Behind the cutter of a grooving plane, this runner slides in the fresh groove, which may be only 3.2 mm wide, and supports the cutter against 150 N. It lies against a hardwood wall 18 mm high and must reach 20 mm below it; measured from the plane's toe and from the top of that wall, pilot holes of 2.5 mm sit 7.5 mm down at 115, 165 and 215 mm, and the wood ends at 234 mm. The cutter's back crosses the wall's top at 102.2 mm and slopes down towards the toe at 50°, with a 90° V-groove 2.6 mm wide along its middle, 1.5 mm out from the wall; side load is 50 N, and 40 a year are required.

The narrowest groove sets the thickness: 3 mm stock plate leaves 0.1 mm a side. Mild steel is stiff enough at a 20 mm overhang and is easy to cut and mill. The blank is laser-cut, its sole ground straight and the plate blackened.

The front edge follows the cutter at 50°. Two 1.1 mm chamfers leave a ridge with a 0.8 mm land, which enters the V-groove by 0.9 mm. It bears on the groove's flanks and clears its rounded floor, so it centres the cutter as well as supporting it.

Three countersunk 3.5 mm wood screws hold the plate. The countersinks leave about 1.3 mm of straight hole under the heads. The sole's rear corner is rounded to R8 so that it does not dig in when the plane is drawn back.

The part in FreeCAD (millimetres):

```python
"""Rear skate.

Places run along x from the plane's toe, along y out from the wall, and along z from the top of the plane's body,
which is 60 mm above the top of the wall.
"""

from math import radians, sin, tan
import FreeCAD as App
import Part
from FreeCAD import Vector

STOCK_H = 78
REBATE_Z = -60  # roof of the rebate for the skates
HEEL_X = 234
BED_X = 152.5
BED_ANGLE = 50
VEE_DEPTH = 1.3
SKATE_T = 3
SKATE_DROP = 20
SKATE_R = 8
RIDGE_LAND = 0.8
REAR_SCREW_XS = (115, 165, 215)
SKATE_SCREW_Z = -67.5
SOLE_Z = -STOCK_H - SKATE_DROP
RIDGE_H = VEE_DEPTH - RIDGE_LAND / 2
SKATE_SCREW = (3.5, 25)
SKATE_HOLE = 3.7


def along(x, angle, z):
    """The point at height z of a slope that leaves the body's top at x."""
    return x + z / tan(radians(angle)), z


BED_SIN = sin(radians(BED_ANGLE))
RIDGE_X = BED_X - RIDGE_H / BED_SIN
REAR_SKATE = [along(RIDGE_X, BED_ANGLE, REBATE_Z), along(RIDGE_X, BED_ANGLE, SOLE_Z), (HEEL_X, SOLE_Z), (HEEL_X, REBATE_Z)]


def skate(corners, screw_xs):
    """A plate whose face at y = 0 lies against the body."""
    points = [Vector(x, 0, z) for x, z in corners]
    outline = Part.makePolygon(points + points[:1])
    plate = Part.Face(outline).extrude(Vector(0, SKATE_T, 0))
    head_r = SKATE_SCREW[0]
    for x in screw_xs:  # for countersunk wood screws
        top = Vector(x, SKATE_T, SKATE_SCREW_Z)
        plate = plate.cut(Part.makeCylinder(SKATE_HOLE / 2, SKATE_T, top, Vector(0, -1, 0)))
        plate = plate.cut(Part.makeCone(head_r, 0, head_r, top, Vector(0, -1, 0)))
    return plate


rear = skate(REAR_SKATE, REAR_SCREW_XS)
heel_edges = [
    e for e in rear.Edges
    if e.BoundBox.XMin > HEEL_X - 0.01 and e.BoundBox.ZMax < SOLE_Z + 0.01
]
rear = rear.makeFillet(SKATE_R, heel_edges)
ridge = min(rear.Faces, key=lambda f: f.CenterOfMass.x)
ridge_edges = [e for e in ridge.Edges if e.BoundBox.YLength < 0.01]
rear = rear.makeChamfer((SKATE_T - RIDGE_LAND) / 2, ridge_edges)

result = rear
Part.show(result)
```
